Front bumper of a 79 kg robot running at 0.8 m/s; it must move 5 mm back to signal a touch. Datum: floor under the robot's middle, y to the rear.

- Room: z 51 to 112, nose no further than y -275, half width up to 210, ends ahead of y -42 when pushed in.
- Behind y -180 a roller and a drawer, tops at z 62, slide out sideways underneath.
- Steel bracket behind it, top at z 68: two 5 mm guide rods at x ±45, z 90, with springs of 5 N each pressing at y -238; two slots 13.2 wide at x ±44. On it two bump sensors, at x ±62, z 74, look forward from y -222 for a face of the bumper that comes nearer.
- Two 6 mm guide screws hang from the chassis at x ±164, y -68.
- Two floor sensors look out through panes 99 x 32 at x ±78, z 84.
- A belt housing rises through at x -178 to -157, y -144 to -100; a lidar 52 across stands at x 0, y -208.
- People may step on it. 2,000 needed yearly.

One wrap-round moulding in PC-ABS, 3 mm thick, gives way to knocks and carries both panes. It leaves the mould upward; a slide forms windows and rod holes.

A rub rail round the front, up to z 64, takes the first contact. Behind y -180 the sides start just above z 64, so roller and drawer pass with 2 mm to spare.

The top flange stiffens the skin, with cut-outs for belt housing and lidar. Its two rear lugs have slots 7 wide, open behind, so the bumper slides on over the guide screws.

Two tabs at y -238 take the springs, and run out to x ±68 so that the bump sensors see them too, 16 mm off at rest and 11 mm when pushed in. Their holes are 6.6 mm on 5 mm rods, 0.8 mm play a side. A key 12.6 wide under each tab has only 0.3 mm a side in the bracket's slot, so a sideways knock reaches the keys before it bends the rods. The tabs end 0.6 mm above the bracket, and land on it under a foot.

CAD program (CadQuery, mm):

```python
"""Bumper."""

import math
import cadquery as cq

SIDES = (1, -1)  # left, right
FAR = 700  # reach of a trimming cut
WALL = 3  # moulded shells
FRAME_T = 4
DRAFT, PIN_DRAFT = 1, 0.6
SHUT_OFF = 3.5  # lean of an edge at which a mould's halves shut on each other
ROOT = WALL / 2
REBATE = 1.6
LAP = 3
WAIST = 20  # where the body is widest
BODY = (193, -246, 254, 330, 800, 400, 75, 115)
BUMPER = (198, -268, 254, 380, 3000, 400, 60, 115)
RUB_RAIL = (201, -270, 254, 420, 3000, 400, 60, 115)
BUMPER_WINDOW = (78, 84, 100, 33, 5)
BUMPER_Z, BUMPER_END = (52, 111), -48
RUB_TOP, RUB_END = 64, -180  # the rail runs round the front corners; behind it the sides end at its top, clear of roller and debris tray
CASTOR_TOP = 64
NOSE_TOP = CASTOR_TOP + FRAME_T
BUMP_TRAVEL, BUMP_ROD, BUMP_TAB_Y, BUMP_LUG = 5, (45, 90), -238, (164, -68)
BUMP_TAB_X = (37, 68)
BUMP_PIN = 5
BUMP_KEY_X, BUMP_ROD_PLAY = (37, 51), 1.6  # keys in the nose bracket take a knock from the side before the rods do
LIDAR_AT = (0, -208)


def tapered(at, size, height, draft=DRAFT):
    """A rounded block (length, width, radius) that narrows as it rises from the plane."""
    less = abs(height) * math.tan(math.radians(draft))
    start, end = [
        cq.Sketch().rect(size[0] - 2 * inset, size[1] - 2 * inset).vertices().fillet(size[2] - inset)
        for inset in (0, less)
    ]
    return (
        cq.Workplane("XY", origin=at)
        .placeSketch(start, end.moved(cq.Location(cq.Vector(0, 0, height))))
        .loft(ruled=True)
    )


def plan(sizes, z, inset=0):
    """An outline of eight tangent arcs, seen from above."""
    half, front, rear, nose, side, tail, front_r, rear_r = sizes
    nose_c, side_c, tail_c = cq.Vector(0, front + nose), cq.Vector(half - side, WAIST), cq.Vector(0, rear - tail)

    def corner(centre, big, r, way):
        a, b, span = big - r, side - r, (side_c - centre).Length
        along, u = (a * a - b * b + span * span) / (2 * span), (side_c - centre).normalized()
        off = math.sqrt(a * a - along * along)
        return max((centre + u * along + cq.Vector(-u.y, u.x) * (s * off) for s in SIDES), key=lambda p: way * p.y)

    fore, aft = corner(nose_c, nose, front_r, -1), corner(tail_c, tail, rear_r, 1)
    ends = []
    for c, big, r in ((fore, nose_c, front_r), (fore, side_c, front_r), (aft, side_c, rear_r), (aft, tail_c, rear_r)):
        p = c + (c - big).normalized() * (r - inset)
        ends.append((p.x, p.y))
    ends += [(-x, y) for x, y in ends[::-1]]
    outline = cq.Workplane("XY", origin=(0, 0, z)).moveTo(*ends[0])
    for k, r in enumerate((front_r, side, rear_r, tail, rear_r, side, front_r, nose)):
        outline = outline.radiusArc(ends[(k + 1) % 8], inset - r)
    return outline.close()


def band(sizes, z0, z1, inset=0):
    """A plan raised from z0 to z1."""
    less = (z1 - z0) * math.tan(math.radians(DRAFT))
    wires = [plan(sizes, z0, inset).val(), plan(sizes, z1, inset + less).val()]
    return cq.Workplane(obj=cq.Solid.makeLoft(wires, True))


def bumper_skin(inset=0):
    lean = math.tan(math.radians(DRAFT))
    return band(BUMPER, BUMPER_Z[0] - 10, BUMPER_Z[1] + 10, inset - 10 * lean)


def window(sizes, inset=0, start=100, end=330):
    """The prism of a window that looks forward."""
    u, z, wide, high, r = sizes
    return (
        cq.Workplane("XZ", origin=(u, -start, z))
        .rect(wide - 2 * inset, high - 2 * inset)
        .extrude(end - start)
        .edges("|Y")
        .fillet(r - inset)
    )


def pane_seat(sizes):
    """An opening with a rebate on the outside."""
    return window(sizes).cut(bumper_skin(REBATE)).union(window(sizes, LAP))


BUMP_RODS = [(s * BUMP_ROD[0], BUMP_ROD[1]) for s in SIDES]
BUMP_LUGS = [(s * BUMP_LUG[0], BUMP_LUG[1]) for s in SIDES]


def rub_rail(inset):
    rail = band(RUB_RAIL, BUMPER_Z[0], RUB_TOP - inset, inset)
    if not inset:
        rail = rail.faces(">Z").edges().fillet(1.5)
    return rail


def bumper_sides(slope=75):
    high = RUB_TOP + 0.2 - BUMPER_Z[0]
    lean = high / math.tan(math.radians(slope))
    z0, z1 = BUMPER_Z[0], BUMPER_Z[0] + high
    return (
        cq.Workplane("YZ", origin=(-FAR / 2, 0, 0))
        .polyline([(RUB_END, z0), (RUB_END + FAR, z0), (RUB_END + FAR - lean, z1), (RUB_END + lean, z1)])
        .close()
        .extrude(FAR)
    )


low, top = BUMPER_Z
bumper = band(BUMPER, low, top).faces(">Z").edges().fillet(4).union(rub_rail(0))
bumper = (
    bumper.cut(band(BUMPER, low, top - WALL, WALL).faces(">Z").edges().fillet(ROOT))
    .cut(rub_rail(WALL))
    .cut(bumper_sides())
)

roof = cq.Workplane("XY", origin=(0, 0, top))
belt_cover = roof.center(-140, -125).rect(84, 66).extrude(-WALL).edges("|Z").fillet(8)  # room for the belt cover
lidar = cq.Workplane("XY", origin=(0, 0, top)).center(*LIDAR_AT).circle(34).extrude(-WALL)
lugs = (  # guide lugs
    cq.Workplane("XY", origin=(0, 0, top))
    .pushPoints([(x + math.copysign(11, x), y) for x, y in BUMP_LUGS])
    .rect(40, 28)
    .extrude(-WALL)
    .edges("|Z")
    .fillet(6)
)
slots = (  # their slots are open behind, and slide on over the screws
    cq.Workplane("XY", origin=(0, 0, top))
    .pushPoints([(x, y + 5 - BUMP_TRAVEL / 2) for x, y in BUMP_LUGS])
    .slot2D(19 + BUMP_TRAVEL, 7, 90)
    .extrude(-WALL)
)
mouths = (
    cq.Workplane("XY", origin=(0, 0, top))
    .pushPoints([(x, y + 14) for x, y in BUMP_LUGS])
    .polygon(4, 8 * math.sqrt(2))
    .extrude(-WALL)
)
opening = plan(BODY, top, 10).extrude(-WALL).union(belt_cover).union(lidar).cut(lugs).union(slots).union(mouths)
bumper = bumper.cut(opening)

lean = math.radians(SHUT_OFF)
bumper_end = cq.Plane(origin=(0, BUMPER_END, low), xDir=(1, 0, 0), normal=(0, math.cos(lean), math.sin(lean)))
bumper = bumper.cut(cq.Workplane(bumper_end).rect(FAR, FAR).extrude(FAR))

for s in SIDES:
    bumper = bumper.cut(pane_seat((s * BUMPER_WINDOW[0], *BUMPER_WINDOW[1:])))

for s in SIDES:  # tabs that the springs press and the bump sensors see; under a foot they land on the nose bracket
    tab = tapered(
        (s * sum(BUMP_TAB_X) / 2, BUMP_TAB_Y - WALL / 2, NOSE_TOP + 0.6),
        (BUMP_TAB_X[1] - BUMP_TAB_X[0], WALL - 0.5, 0.6),
        top - NOSE_TOP - 2.6,
        -PIN_DRAFT,
    )
    key = tapered(
        (s * sum(BUMP_KEY_X) / 2, BUMP_TAB_Y - WALL / 2, NOSE_TOP + 0.6),
        (BUMP_KEY_X[1] - BUMP_KEY_X[0] - 1.4, WALL - 0.5, 0.6),
        -FRAME_T - 0.6,
        PIN_DRAFT,
    )
    bumper = bumper.union(tab).union(key)

rod_holes = (
    cq.Workplane("XZ", origin=(0, BUMP_TAB_Y + 1, 0))
    .pushPoints(BUMP_RODS)
    .circle((BUMP_PIN + BUMP_ROD_PLAY) / 2)
    .extrude(5)
)
result = bumper.cut(rod_holes)
```
